- Top frame of a robot's rear shell; it stiffens the shell and carries a removable cover.
- Datum: turning axis; y rearward.
- Welded on the upper edge of a 1.5 mm sheet wall, 180 mm high and 650 mm wide outside, which ends at y 460 with 80 mm corners. A wheel arch cuts the wall from y 0 to 113 and leaves 7 mm of it under the frame at y 0.
- The front half has its own frame; the two meet at y 0 with a 1 mm gap.
- Cover on top: x ±296, back to y 431, with M4 screws at (±200, 100), (±230, 295) and (±230, 390). Between x ±150 and forward of y 215 it is open for a lift.
- A plug, 36 x 24 mm, at (200, 270) is pulled out upward, by hand, with the cover off.
- Load: a hand leaning on the cover.
- Dry indoor use. 300 a year.

A 1.5 mm wall 180 mm or so high is limp along its free edge. A flat frame welded on top holds it straight: 2 mm DC01, 50 mm wide along the sides and 40 at the back, cut by laser in one piece so that both corners stay true.

The cover overlaps it by 21 mm at the sides and 11 at the back, which closes the gap there. The cover's screws sit further in, so the frame reaches in to meet them. At y 100 a tongue runs in to x 185, 30 mm wide at its tip. At the rear the frame widens to x 215, under both other screws. Everything else stays open, for hands and for the plug, which only just clears the widened part's rounded corner.

A tongue 30 mm wide throughout would be too weak for a leaning hand: 100 N on its screw, 75 mm from the side strip, makes 7.5 N m on a section of 30 x 2 mm, or 375 MPa, and DC01 yields at 280 at most. So the tongue widens rearward, where the wall is whole, from 30 mm at its tip to 100 mm at x 275; the same hand makes 113 MPa there. The wall needs help too: 125 mm from the screw, the hand makes 12.5 N m, or 333 MPa in 100 mm of 1.5 mm sheet. So a rib of 2 mm DC01, 20 mm deep, is welded on edge at y 135 on each side, under the frame from x 250 to the wall and on down the wall for 130 mm. Even alone, it takes the 12.5 N m at 94 MPa. Both ribs are cut from the frame's sheet and welded to it first, then to the wall.

The holes are 5.4 mm, for M4 clinch nuts pressed in from below. The cover comes off often, and 2 mm of sheet would hold fewer than three turns of an M4 thread.

CAD program (build123d, mm):

```python
"""Rear rim. z counts up from the ground, so the rim lies at z 210 to 212, and its two ribs hang below."""

import math
from build123d import *

DOWN = (0, 0, -1)
RIGHT = (1, 0, 0)
BACK = (0, 1, 0)
SIDES = (1, -1)  # right, then left
ON_Z = (Align.CENTER, Align.CENTER, Align.MIN)
CLINCH = {3: (4.2, 6.3, 1.5), 4: (5.4, 7.9, 2), 6: (8.7, 11, 4)}  # self-clinching nuts: hole, body, height
WIDTH = 650
LENGTH = 920
CORNER_R = 80
SKIN = 1.5  # the wall's sheet
HALF_W, HALF_L = WIDTH / 2, LENGTH / 2
SEAM = 1  # between the front and the rear half
TOP_Z = 212
RIM_T = 2
REAR_COVER_SCREWS = [(200, 100), (230, 295), (230, 390)]
RIM_HALF, RIM_END, RIM_EAR = 275, 420, 15
EAR_ROOT = 100  # the tongue's width where it leaves the side strip
RIB_X, RIB_Y, RIB_H, RIB_L = 250, 135, 20, 130  # the ribs' inner end, place, depth, and length down the wall


def outline(points):
    """A face within corners (x, y), or (x, y, radius) where they are round."""
    runs = []
    for before, here, after in zip([points[-1], *points], points, [*points[1:], points[0]]):
        p = Vector(*here[:2])
        u, v = (Vector(*before[:2]) - p).normalized(), (Vector(*after[:2]) - p).normalized()
        r, half = (*here, 0)[2], math.radians(u.get_angle(v)) / 2
        runs.append([p + u * r / math.tan(half), p + (u + v).normalized() * (r / math.sin(half) - r), p + v * r / math.tan(half)] if r else [p])
    edges = []
    for run, following in zip(runs, [*runs[1:], runs[0]]):
        edges += [Edge.make_three_point_arc(*run)] if len(run) == 3 else []
        edges += [Edge.make_line(run[-1], following[0])] if (run[-1] - following[0]).length > 1e-6 else []
    face = Face(Wire(edges))
    return face if face.normal_at().Z > 0 else -face


def both_sides(half):
    """Corners of a shape that is symmetric in x, from those of its right half."""
    return [*half, *[(-x, *rest) for x, *rest in reversed(half)]]


def aim(at, way, across=None):
    """The place at a point whose z axis runs that way."""
    return Plane(origin=at, z_dir=way, x_dir=across or (BACK if way[0] else RIGHT)).location


def drill(spots, d, depth, way=DOWN, point=0):
    """Holes from the spots, that way, in the piece being built; a blind one ends in a point of that angle."""
    with Locations(*[aim(spot, way) for spot in spots]):
        Cylinder(d / 2, depth, align=ON_Z, mode=Mode.SUBTRACT)
        if point:
            with Locations((0, 0, depth)):
                Cone(d / 2, 0, d / 2 / math.tan(math.radians(point / 2)), align=ON_Z, mode=Mode.SUBTRACT)


def at_z(spots, z):
    return [(x, y, z) for x, y in spots]


def shifted(spots, by):
    return [(x + by[0], y + by[1]) for x, y in spots]


WALL_TOP = TOP_Z - RIM_T


def cover_spots(rows):
    return [(s * x, y) for x, y in rows for s in SIDES]


(ear_x, ear_y), corner = shifted(REAR_COVER_SCREWS[:2], (-RIM_EAR, -RIM_EAR))
ear = [(RIM_HALF, ear_y, 10), (ear_x, ear_y, 10), (ear_x, ear_y + 2 * RIM_EAR, 10), (RIM_HALF, ear_y + EAR_ROOT, 10)]
inner = [(RIM_HALF, SEAM / 2), *ear, (RIM_HALF, corner[1], 10), (*corner, 10), (corner[0], RIM_END, 10)]
wall_x = HALF_W - SKIN
rib = [(RIB_X, WALL_TOP), (wall_x, WALL_TOP), (wall_x, WALL_TOP - RIB_L), (wall_x - RIB_H, WALL_TOP - RIB_L), (wall_x - RIB_H, WALL_TOP - RIB_H, 10), (RIB_X, WALL_TOP - RIB_H)]
with BuildPart() as part:
    with BuildSketch(Plane.XY.offset(WALL_TOP)):
        add(outline(both_sides([(HALF_W, HALF_L, CORNER_R), (HALF_W, SEAM / 2), *inner])))
    extrude(amount=RIM_T)
    drill(at_z(cover_spots(REAR_COVER_SCREWS), TOP_Z), CLINCH[4][0], RIM_T)
    with BuildSketch(Plane.XZ.offset(-RIB_Y)):  # the ribs, of the same sheet, welded on edge
        for s in SIDES:
            add(outline([(s * x, *rest) for x, *rest in rib]))
    extrude(amount=RIM_T / 2, both=True)

result = part.part
```
